Three infrared lamps in a robot vacuum's dock send different codes, by which the robot tells whether it is left, right or straight ahead. This part shapes their beams and carries their board behind the dock's tinted front panel. The middle code should show over no more than 8 degrees, and each outer one at least 18 degrees to its side. The lamps stand 4.5 mm apart in a row. Measured from the middle lamp, the board's screw holes are at (±12.5, -8), and two 5 mm bosses of the panel with 1.7 mm pilots are at (±5.5, -12), ending 5.6 mm behind the panel's inner face. Charging springs leave 17 mm free to each side at the panel, and there is 45 mm of depth. One per dock, 100,000 a year.

Angles come from length, so I set the lamps 24 mm behind the mask's mouth and give each its own tunnel. The middle one is 2.8 mm wide at the mouth, and a point of light at its end shows over 2 × atan(1.4 / 24) = 6.7 degrees. A lamp that glows across the whole 2.3 mm of that end would show over 2 × atan(2.55 / 24) = 12 degrees, which is too much. The middle lamp must therefore be a bare chip without lens or reflector, whose glowing spot is at most 0.5 mm wide: 2 × atan(1.65 / 24) = 7.9 degrees. That counts direct light only. Smooth black ABS reflects some 40% of the light that grazes it at 9 to 10 degrees, and after one bounce off a side wall this leaves the mouth at up to 8.8 degrees. From a polished core the middle code would thus show over about 17 degrees, and miss the need. The core of the middle tunnel must be spark-eroded to a fine matt, and the beam's width measured through the panel on the first mouldings; until then the 8 degrees are not proven. Each outer tunnel opens to 13.6 mm from the middle. Its lamp sits at 4.5 mm, so it reaches atan(9.1 / 24) = 21 degrees outward. The body widens with the tunnels to 15.1 mm each side, inside the springs.

Black ABS blocks light from one tunnel to the next. The tunnels narrow toward the board, so one core draws them all out through the front.

A 1.6 mm flange rests on the panel's two bosses, and two cored bosses rise from it to the board. Lamps and tunnels are thus aligned by a single piece, and the mouth stops 0.2 mm short of the panel.

The model, in CadQuery:

```python
"""Beacon mask. The origin is at the mouth, 5 mm below the middle lamp's axis; y points up, and z toward the board."""

import math
import cadquery as cq

DRAFT = 0.6  # degrees
SMALL_PILOT, SMALL_CLEAR, SMALL_BOSS = 1.7, 2.4, 5  # for 2.2 mm thread-forming screws
SIDES = (1, -1)  # left, right
EAR_T = 1.6
BEACON_L = 32
BEACON_HOLES = [(s * 12.5, -3) for s in SIDES]
BEACON_LAMPS = [(x, 5) for x in (-4.5, 0, 4.5)]
MASK_L, MASK_EAR, MASK_SCREWS, MASK_SPREAD = 24, 5.4, [(s * 5.5, -7) for s in SIDES], 13.6  # the mask's tunnels part the three beams


def rect(x0, x1, y0, y1, radius):
    return (
        cq.Sketch()
        .push([((x0 + x1) / 2, (y0 + y1) / 2)])
        .rect(abs(x1 - x0), abs(y1 - y0))
        .reset()
        .vertices()
        .fillet(radius)
    )


def taper(height):
    return height * math.tan(math.radians(DRAFT))


lamp_x, y = BEACON_LAMPS[2]


def loft_to(front, back, high, corner=0.75):
    mouth = high + taper(MASK_L)
    return (
        cq.Workplane("XY")
        .placeSketch(
            rect(*front, y - mouth, y + mouth, corner),
            rect(*back, y - high, y + high, corner).moved(cq.Location((0, 0, MASK_L))),
        )
        .loft(ruled=True)
    )


mask = loft_to((-MASK_SPREAD - 1.5, MASK_SPREAD + 1.5), (-lamp_x - 3.4, lamp_x + 3.4), 3.9, 2.25)

# Flange, and the bosses of the board
ear = cq.Workplane("XY", origin=(0, 0, MASK_EAR))
flange = (
    ear.moveTo(0, (y - 4.4 - 10.5) / 2)
    .rect(BEACON_L, y - 4.4 + 10.5)
    .extrude(EAR_T)
    .edges("|Z")
    .fillet(2)
    .union(
        cq.Workplane("XY", origin=(0, 0, MASK_EAR))
        .box(24, y - 3, EAR_T, centered=(True, False, False))
    )
    .cut(
        cq.Workplane("XY", origin=(0, 0, MASK_EAR))
        .pushPoints(MASK_SCREWS)
        .circle(SMALL_CLEAR / 2)
        .extrude(EAR_T)
    )
)
mask = mask.union(flange)

foot, floor = MASK_EAR + EAR_T, MASK_L - 7
bosses = (
    cq.Workplane("XY", origin=(0, 0, foot))
    .pushPoints(BEACON_HOLES)
    .circle((SMALL_BOSS + taper(MASK_L - foot)) / 2)
    .extrude(MASK_L - foot, taper=DRAFT)
)
mask = mask.union(bosses)

# Pilot holes with a lead-in
pilot = (
    cq.Workplane("XZ")
    .polyline([
        (0, MASK_L),
        (SMALL_PILOT / 2 + 0.3, MASK_L),
        (SMALL_PILOT / 2, MASK_L - 0.3),
        (SMALL_PILOT / 2 - taper(MASK_L - floor), floor),
        (0, floor),
    ])
    .close()
    .revolve(360, (0, 0), (0, 1))
)
for hole_x, hole_y in BEACON_HOLES:
    mask = mask.cut(pilot.translate((hole_x, hole_y, 0)))

pockets = (
    cq.Workplane("XY", origin=(0, 0, MASK_EAR))
    .pushPoints(BEACON_HOLES)
    .circle(2.6 / 2)
    .extrude(MASK_L - 8.4 - MASK_EAR, taper=DRAFT)
)
mask = mask.cut(pockets)

tunnels = [loft_to((-1.4, 1.4), (-1.15, 1.15), 2.4)] + [
    loft_to((s * 2.5, s * MASK_SPREAD), (s * 2.75, s * (lamp_x + 1.9)), 2.4) for s in SIDES
]
for tunnel in tunnels:
    mask = mask.cut(tunnel)

result = mask
```
